Inside the dry camera drum of an underwater drone, 150 a year, this bracket holds the servo that tilts the camera. From the tilt axis, with x along it, y aft and z up, the servo's body spans y = -5.5 to 18 mm and z = ±4 mm, its tabs rest at x = -2 mm with screw holes at y = -7.8 and 20.3 mm, and its lead leaves at the aft end; the drum's end cap offers a face at x = -10 mm with M3 threads at y = 29.7, z = ±9.1 mm, and a 3 mm tie rod passes at y = 31, z = 0. The drum's window has a 39 mm inner radius, the swinging camera frame comes within 12 mm above the axis when it looks up, as far aft as y = 17 mm, and the servo stalls at 0.25 N m.

The servo has to go in with its lead attached, so its seat is open at the bottom and it slides up into place. That leaves a beam above it from z = 4.2 to 10 mm, which clears the camera frame by 2 mm.

The plate is 5 mm thick and takes two small tapping screws through the tabs, in 1.8 mm pilot holes. Its nose is rounded to 11.2 mm about the tilt axis, so the frame swings past.

A foot 26 mm high and 13 mm deep reaches the end cap. Two M3 × 16 screws hold it, 18 mm apart, so a stall loads each with 250 / 18 = 14 N. A third hole lets the tie rod through. The foot's rounded corners stay 2.5 mm inside the window.

ASA is strong enough for this. Plate and foot share one flat side, and the piece prints lying on it without supports.

CAD program (build123d, mm):

```python
"""Servo carrier. The servo's seat is open downward: the servo slides up into it, and its lead passes beside the plate."""

import math
from build123d import *

DRUM_W = 48
CAP_T = 6
CAP_SPIGOT_L = 8
CAP_HOLE_R = 31
TIE_ANGLES = (0, 65)
CARRIER_ANGLES = (-17, 17)
STAND_ANGLES = (257, 283)
CAP_INNER_X = DRUM_W / 2 - CAP_T - CAP_SPIGOT_L
SERVO_BODY = (16.8, 23.5, 8)
SERVO_Y = -5.5
SERVO_TAB_X = -2
SERVO_HOLES_Y = (-7.8, 20.3)
CARRIER_T, CARRIER_W, CARRIER_NOSE_R, CARRIER_FOOT = 5, 14.5, 11.2, (25, 35, 26)
CARRIER_BELOW, SERVO_PLAY = 4.5, 0.2            # the carrier's lower edge, under the tilt axis
CLEAR = {2: 2.4, 2.5: 2.9, 3: 3.4, 4: 4.5, 5: 5.5}


def polar(r, angle):
    return r * math.cos(math.radians(angle)), r * math.sin(math.radians(angle))


DRUM_TIES, CARRIER_HOLES, CAP_STAND_HOLES = ([polar(CAP_HOLE_R, a) for a in angles] for angles in (TIE_ANGLES, CARRIER_ANGLES, STAND_ANGLES))
CARRIER_X = SERVO_TAB_X + CARRIER_T

with BuildPart() as carrier:
    with BuildSketch(Plane.YZ.offset(SERVO_TAB_X)):
        Circle(CARRIER_NOSE_R)
        with Locations((0, -CARRIER_BELOW)):
            Rectangle(CARRIER_FOOT[0], CARRIER_W, align=Align.MIN)
            Rectangle(4 * CARRIER_FOOT[0], CARRIER_W, align=(Align.CENTER, Align.MIN), mode=Mode.INTERSECT)
        with Locations((SERVO_Y + SERVO_BODY[1] / 2, SERVO_BODY[2] / 2 + SERVO_PLAY)):
            Rectangle(SERVO_BODY[1] + 2 * SERVO_PLAY, CARRIER_W, align=(Align.CENTER, Align.MAX), mode=Mode.SUBTRACT)
        with Locations([(y, 0) for y in SERVO_HOLES_Y]):
            Circle(1.8 / 2, mode=Mode.SUBTRACT)
    extrude(amount=CARRIER_T)
    with BuildSketch(Plane.YZ.offset(-CAP_INNER_X)):
        with Locations((CARRIER_FOOT[0], 0)):
            RectangleRounded(CARRIER_FOOT[1] - CARRIER_FOOT[0], CARRIER_FOOT[2], 3, align=(Align.MIN, Align.CENTER))
    extrude(amount=CAP_INNER_X + CARRIER_X)
    with Locations([Plane.YZ * Pos(*p) for p in CARRIER_HOLES + DRUM_TIES[:1]]):
        Hole(CLEAR[3] / 2)

result = carrier.part
```
